A power board carries rectified mains, 325 V, close above an earthed steel floor. Something must stand between them.
- Datum: floor surface z 0; x 0 is the middle of a heat-sink pair, y 0 the board's middle.
- The board's underside is at z 6.8, x 22 to 90, y -118 to 118. Solder ends hang about 2 mm below it.
- Mains copper lies in the half from y 0 to y 118; the rest is low voltage.
- Mains needs 6 mm of air to touchable metal, or solid insulation.
- Neighbours: heat sink face at x 21, case wall at x 100.8. An insulating pad, 0.5 mm thick, covers the sink's face from z 1 up, between y 6 and y 104. Mains leads pass through the board beside it, their near sides at x 24.2 and the last one's far side at y 101.1. A steel angle ties the board to the sink from y 108 on.
- A board post, 4.2 across, rises from the floor at (85,110). The next one is at (85,-52).
- Room air to 40 °C, flame-retardant. 1,500 a year.

The solder ends leave 6.8 - 2 = 4.8 mm of air, less than the 6 mm required. A solid sheet on the floor, with one edge folded up along the heat sink, closes the shortfall without raising the board.

Flame-retardant polycarbonate, 0.5 mm thick, is die-cut to 78 x 144 mm with 1 mm corners, and one long edge is folded up. Across, it then runs from x 22.5, between the heat sink and the mains leads, to x 95.5, which is 5.5 mm past the board's edge. Lengthwise it covers y -24 to 120: 24 mm beyond the start of the mains half and 2 mm beyond the board's end. The low-voltage half needs no cover, so the sheet stops well short of the post at y -52.

The one post within its area passes a 5 mm hole, with 0.4 mm of play all round. That post also shows the fitter where the sheet belongs. Glue holds the sheet to the floor, as it could turn about a single post.

A flat sheet misses the 6 mm along the heat sink. From a mains lead's end, at x 24.2 and z 4.8, the way round the pad's lower edge to bare metal is √(2.7² + 3.8²) + 0.5 = 5.2 mm, 0.8 mm short. This edge is therefore folded up to z 5.5, 1 mm clear of the pad, so that the sink and the leads come down on either side of it. The way over it is 1.2 + 0.5 + √(1² + 4.5²) + 0.5 = 6.8 mm. Should the sheet lie askew and touch the leads, 0.5 + √(2.2² + 4.5²) + 0.5 = 6.0 mm remains.

The folded edge does not help at the pad's end, y 104, where the sink's face is bare at every height. From the last mains lead the way round this end is √(2.7² + 2.9²) + 0.5 = 4.5 mm, 1.5 mm short. The pad's designer is asked for a separate pad here, 3 mm longer at this end, to y 107, which still clears the steel angle. The common pad cannot grow, as elsewhere an angle stands 1 mm from this end. The way is then √(2.7² + 5.9²) + 0.5 = 7.0 mm.

The part in CadQuery (millimetres):

```python
"""Insulator."""

import cadquery as cq

PAD = 0.5
LOWER_X = 56
LOWER_SIZE = (68, 236)
BOND_POST = (80, -110)  # earths the board's low-voltage side
POWER_POSTS = [(85, 110), (85, -52), BOND_POST]
FOLD_X, FOLD_TOP = 22.5, 5.5  # edge folded up between the heat sink and the mains leads

upstand = (
    cq.Workplane("XY")
    .moveTo(FOLD_X + PAD / 2, 48)
    .rect(PAD, 144)
    .extrude(FOLD_TOP)
    .edges("|X and >Z")
    .fillet(1)
)

sheet = (
    cq.Workplane("XY")
    .moveTo(LOWER_X + 3, 48)  # under the mains half of the power board
    .rect(LOWER_SIZE[0] + 5, 144)  # from FOLD_X on
    .extrude(PAD)
    .edges("|Z and >X")
    .fillet(1)
    .faces(">Z")
    .workplane(origin=(0, 0, 0))
    .pushPoints(POWER_POSTS[:1])
    .hole(5)
    .union(upstand)
)

result = sheet
```
